Six arms of a seed-sowing drone meet at a hub, and this part closes the hub at the top. It lies on the arms' 5 mm flanges.

Take the hub's axis as datum, with arms at 0°, 60° and so on. Each arm sends up three keys, 5 mm thick, which stand 5 mm above the flange and have 0.5 mm lead-ins. One runs from radius 106 to 112; the other two are 10 mm long, centred at 123.5 and 144.5. An M4 screw goes down into the arm at 134. The flanges also have M4 bolt holes at radius 130, 5.5° to each side of 90°, 210° and 330°.

At full thrust every arm pushes inward with 313 N, which the keys must pass on. A bottle up to 200 mm across is lowered through the middle. Expect dew and light rain. Yearly need: 30.

Six equal pushes toward the centre call for a closed ring, which turns them into compression round its own length. It is laser-cut from 5 mm birch plywood, as thick as the keys stand high, so they end flush. Plywood swells when wet, so the ring is sealed, cut edges included, and painted except in the mortises and notches, which have no width to spare for paint.

The opening is 212 mm, which gives the bottle 6 mm all round. The outside is 308 mm, so the band is 48 mm wide and holds both long keys.

Those two keys sit in closed mortises 9.95 mm long and 5 mm wide. The press of 0.05 mm takes up play before the screw is loaded. With 0.5 mm lead-ins on the keys, their ends see 313 / (2 × 4.5 × 5) = 7 MPa. The inner key gets an open notch that runs to radius 112.3, with 0.3 mm to spare, so it does not fight the other two over position.

Twelve 4.5 mm holes take the six screws and the six bolts.

CAD program (CadQuery, mm):

```python
"""Top ring."""

import cadquery as cq

SHEET = 5  # each lot is gauged, and this size set to it
END_PLAY = 0.3  # at the end of each inner key, so that the two long keys alone place the ring
KEY_GRIP = 0.05  # in the hub, a mortise is as wide as the sheet and this much shorter than its key: a light press
HOLE = 4.5  # ISO 273 clearance for M4
EDGE_TAB = 6  # the inner key, in an open notch at the ring's opening
ARMS = 6
PITCH = 360 / ARMS
HUB_R = 154
RING_IN_R = 106  # for a bottle up to 200 across; a wider one wedges between the arms' roots below
RING_SCREW_R = 134
RING_KEY, RING_KEY_PITCH = 10, 21  # one on each side of the screw, through flange and ring: they take the 310 N of full thrust
TAIL_BOLT_R = (HUB_R + RING_IN_R) / 2
TAIL_BOLT_ANGLE = 24.5  # from the arm


ring = (
    cq.Workplane("XY")
    .circle(HUB_R)
    .circle(RING_IN_R)
    .extrude(SHEET)
    .faces(">Z")
    .workplane(origin=(0, 0, SHEET))
)

# What each arm's three keys pass through: a notch at the opening and two closed mortises.
ring = (
    ring.polarArray(RING_IN_R, 0, 360, ARMS)
    .rect(2 * EDGE_TAB + 2 * END_PLAY, SHEET)
    .cutThruAll()
)
for r in (RING_SCREW_R - RING_KEY_PITCH / 2, RING_SCREW_R + RING_KEY_PITCH / 2):
    ring = ring.polarArray(r, 0, 360, ARMS).rect(RING_KEY - KEY_GRIP, SHEET).cutThruAll()

ring = ring.polarArray(RING_SCREW_R, 0, 360, ARMS).hole(HOLE)
for start in (-TAIL_BOLT_ANGLE, PITCH + TAIL_BOLT_ANGLE):
    ring = ring.polarArray(TAIL_BOLT_R, start, 360, ARMS // 2).hole(HOLE)

result = ring
```
